Four seams along a robot's wrist each need a bright line beside the black rubber band that covers the screws, filling the space between that band and the painted shoulder next to it. The space is 2.2 mm wide on a machined lip of 60.4 mm diameter, and the band is 65.4 mm across; the shoulder is about 64.6 mm across at three of the seams and 65.4 mm at the one nearest the tool. The part carries no load but gets touched, wiped and splashed, and is put on before the seam is closed. That comes to 4,000 a year.

The ring is only trim, but hands and cloths rub it for years. Paint would chip at such a narrow edge, so I mould it in acetal that is light-coloured right through. At 4,000 a year the small mould is worthwhile.

It's 2.2 mm wide and fills the space, so shoulder and band trap it without glue. The bore is 60.6 mm, which lets it slide onto the lip by hand. The outside is 65.2 mm, just under the band and the widest shoulder. At the other three seams, though, it stands 0.3 mm proud of the 64.6 mm shoulder, and a square edge there would catch hands and cloths. So the outer edge on the shoulder's side has a 0.3 mm chamfer, which starts level with that shoulder. A 0.3 mm chamfer at the inner edge keeps it off any tool radius in the lip's corner.

The part in FreeCAD (millimetres):

```python
"""Small seam ring."""

import FreeCAD as App
import Part
from FreeCAD import Vector

EDGE = 0.3                # chamfer at thin rims
RING_WIDTH = 2.2          # bright ring beside each seam

seam = 32.6               # outside of the seam ring
bore = 30.5
lip = bore - 0.3          # the mating lip runs inside the housing's rim

base = Vector(0, 0, -RING_WIDTH)
ring = Part.makeCylinder(seam, RING_WIDTH, base).cut(Part.makeCylinder(lip + 0.1, RING_WIDTH, base))
rims = [e for e in ring.Edges if e.CenterOfMass.z < -RING_WIDTH + 0.01]

result = ring.makeChamfer(EDGE, rims)
Part.show(result)
```
